- Covers the screws of a fixed seam in a robot arm and keeps dust and splashes out of it (IP54).
- Datum: shoulder at one end of the seam, z 0, outside Ø85.
- Seat: a plain collar, Ø82, from z 0 to z 12, with twelve countersunk M4 heads in it at z 5.5.
- Beyond the collar there is a gap of 0.5 to a flat face at z 12.5, which reaches out to Ø84. The gap must be closed.
- The outside should lie flush with the Ø85 shoulder.
- It goes on by hand over Ø85, without glue, and comes off again for service.
- Oil mist and skin contact.
- 600 a year.

Something that grips without glue and comes off by hand is best a stretched rubber ring. NBR stands oil, and the section is moulded in one piece.

The band is 1.5 mm thick and moulded with an 81.2 mm bore. On the Ø82 collar it is stretched by 1%, which holds it and brings its outside flush with Ø85. Going on over the shoulder stretches it by under 5%.

At the far end a thin lip continues to z 12.9. The face stands at 12.5, so the lip is pressed by 0.4 mm and closes the gap. It tapers to 0.4 mm at its tip so that it bends easily. It lands at a radius of about 41 to 41.5 mm, inside the face's 42 mm edge. The thick part stops at z 12.2, clear of the face. The outer edge at the shoulder has a 0.3 mm chamfer.

The model, in CadQuery:

```python
"""Elbow seam band."""

import cadquery as cq


class Module:
    """Sizes of a joint module. Z is its axis, toward the cap; X is the axis of the side port."""

    def __init_subclass__(j):
        j.collar = j.flange + COLLAR_OVER
        j.collar_r = j.mouth_r - BAND
        j.band_r = j.collar_r - BAND_GRIP


BAND, BAND_GRIP, RUNNING_GAP, LIP_SQUEEZE = 1.5, 0.4, 0.5, 0.4
COLLAR_OVER = 1.5


class Small(Module):
    mouth_r = 42.5
    flange = 7.5


class ElbowSeam(Small):

    flange = 10.5


j = ElbowSeam

r, tip = j.band_r + BAND, j.collar + RUNNING_GAP + LIP_SQUEEZE

result = (
    cq.Workplane("XZ")
    .polyline([
        (j.band_r, 0),
        (r - 0.3, 0),
        (r, 0.3),
        (r, j.collar + 0.2),
        (j.band_r + 0.9, j.collar + 0.3),
        (j.band_r + 0.5, tip),
        (j.band_r + 0.1, tip),
        (j.band_r, j.collar),
    ])
    .close()
    .revolve(360, (0, 0, 0), (0, 1, 0))
)
```
